When a drone's left wing is pushed onto its body, the servo's horn must couple to the foam elevon by itself. This part is the elevon's half of that coupling.

- Datum: where the hinge axis leaves the body's rib. "Out" is to the left, "aft" to the rear, in mm. The axis runs aft by 28 degrees as it goes out.
- The horn's tongue, 2 thick, lies level with the axis. It spans 16 to 23 aft and reaches 13.2 out, with a point 0.6 thick.
- The horn's arm fills the space up to 5.8 out. Its hub, 6.8 across, lies on the axis and ends 6 along it.
- The elevon's upper skin lies just above the axis and slopes down 4.3 degrees to the rear.
- A loose elevon may hang several degrees off neutral and must still couple.
- The servo's 0.35 N·m peak puts 27 N on the tongue, up or down.
- Little play; no tools.
- 1,000 a year.

The tongue's 27 N would soon wear a slot in bare foam, so a stiff pocket must take it and spread it. PA6-GF30, injection moulded, suits both.

**Pocket.** It is 2.15 mm high for the 2 mm tongue. That 0.15 mm is the coupling's play: about 0.7 degrees at 13 mm from the hinge. Along the tongue there is 1.2 mm, so the wing's fore-and-aft tolerance can't jam it.

**Funnel.** The mouth lies 6.3 mm out, clear of the horn's arm by 0.5 mm. It opens to 7.8 mm high and narrows over 3 mm, so the tongue's thin point finds its way in with the elevon up to 11 degrees off and lifts it into line.

**Plate.** A 1.2 mm plate of about 10 cm² runs aft and out, let into the elevon's upper skin, and spreads the torque through its bond. The plate is flat and the skin slightly hollow, so midway it stands up to 0.8 mm proud. Beyond the funnel the block is only 4.2 mm thick, which leaves 1 mm above and below the pocket. It is let into the foam from above, but the pocket must lie level with the axis, so the block stands up to 3 mm above the skin and the funnel's lip about 5 mm. A small hook also reaches round the front of the horn's hub, 0.6 mm clear of it.

The model, in build123d:

```python
"""Left fitting."""

import math
from functools import cache
from build123d import *

RIB_OUT = 153
HINGE_STATION = 387
HINGE_Z = 7
HINGE_SWEEP = 28
FITTING_PLATE = [(7, 12), (13, 12), (16, 14), (23, 22), (30, 79), (30, 85), (7, 53)]
FITTING_BLOCK = [(2.3, -3.3), (3, -4.6), (9, -1.4), (9, 9), (16, 17), (15.5, 31), (6.3, 31), (6.3, 11), (7.5, 9), (7.5, -0.5)]
FITTING_T, FITTING_SEAT, FITTING_SLOPE, BLOCK_HALF = 1.2, 0.6, 4.3, 2.1
TONGUE = (13.2, 16, 23, 2)
TONGUE_PLAY = (1.2, 0.15)
FUNNEL, FUNNEL_LIP = (3, 3.9), 0.8  # depth and half height: it catches an elevon that stands 11 degrees off
UP = (0, 0, 1)
CUT = Mode.SUBTRACT


def sin(degrees):
    return math.sin(math.radians(degrees))


def cos(degrees):
    return math.cos(math.radians(degrees))


def plan(points, z, radius=0):
    """A level outline through places (x, station)."""
    area = sum(b[0] * a[1] - a[0] * b[1] for a, b in zip(points, [*points[1:], points[0]]))
    face = Face(Wire.make_polygon([(x, -station, z) for x, station in (points if area > 0 else points[::-1])]))
    return face.fillet_2d(radius, face.vertices()) if radius else face


def inset(points, gap):
    """An outline that runs aft on its right side, drawn in by a gap."""
    corners = [Vector(p) for p in points]
    normals = [Vector(a.Y - b.Y, b.X - a.X).normalized() for a, b in zip(corners, corners[1:] + corners[:1])]
    moved = [p + (m + n) * (gap / (1 + m.dot(n))) for p, m, n in zip(corners, normals[-1:] + normals[:-1], normals)]
    return [(p.X, p.Y) for p in moved]


def hinge_frame(side):
    """X outward along the hinge, Y forward. On the left it is the right one turned over."""
    return Plane(origin=(side * RIB_OUT, -HINGE_STATION, HINGE_Z), x_dir=(side * cos(HINGE_SWEEP), -sin(HINGE_SWEEP), 0), z_dir=(0, 0, side))


def fitting_plane():
    """The plate's underside, let into the elevon's upper skin, from where the hinge line leaves the rib."""
    along, ahead = hinge_frame(1).x_dir, hinge_frame(1).y_dir
    return Plane(origin=(0, 0, FITTING_SEAT), x_dir=along, z_dir=Vector(UP) * cos(FITTING_SLOPE) - ahead * sin(FITTING_SLOPE))


def fitting_plate(thickness):
    slab = fitting_plane() * Solid.make_box(200, 200, thickness, Plane(origin=(-100, -100, 0)))
    return slab & Solid.extrude(plan(FITTING_PLATE, -20), (0, 0, 40))


def across(x, station, z, way=1):
    """A sketch plane square to the span."""
    return Plane(origin=(x, -station, z), x_dir=(0, 1, 0), z_dir=(way, 0, 0))


def round_the_tongue(*sections):
    """A wedge round the middle of the horn's tongue, through sections: distance from the rib, length beyond the tongue's, height."""
    _, start, end, _ = TONGUE
    return Solid.make_loft([Wire.make_rect(end - start + more, height, across(x, (start + end) / 2, 0)) for x, more, height in sections], ruled=True)


def fitting_pocket():
    """A funnel toward the rib takes the horn's tongue as the wing is pushed home, and lifts the elevon into line."""
    (reach, *_, thick), (along, over), (depth, half), mouth = TONGUE, TONGUE_PLAY, FUNNEL, FITTING_BLOCK[6][0]
    return round_the_tongue((mouth - 0.5, along + 1.1, 2 * half + 0.1), (mouth, along + 1, 2 * half), (mouth + depth, along + 0.1, thick + over + 0.04), (reach + 0.5, along, thick + over))


@cache
def make_right_fitting():
    with BuildPart() as fitting:
        add(fitting_plate(FITTING_T))
        add(Solid.make_loft([plan(inset(FITTING_BLOCK, gap), z).outer_wire() for gap, z in ((0, -BLOCK_HALF), (0.07, BLOCK_HALF))]))
        mouth = FITTING_BLOCK[6][0]
        add(round_the_tongue((mouth, 5, 2 * (FUNNEL[1] + FUNNEL_LIP)), (mouth + FUNNEL[0] + 1, 4.6, 2 * BLOCK_HALF - 0.2)))
        add(fitting_pocket(), mode=CUT)
    return fitting.part


result = mirror(make_right_fitting(), Plane.YZ)
```
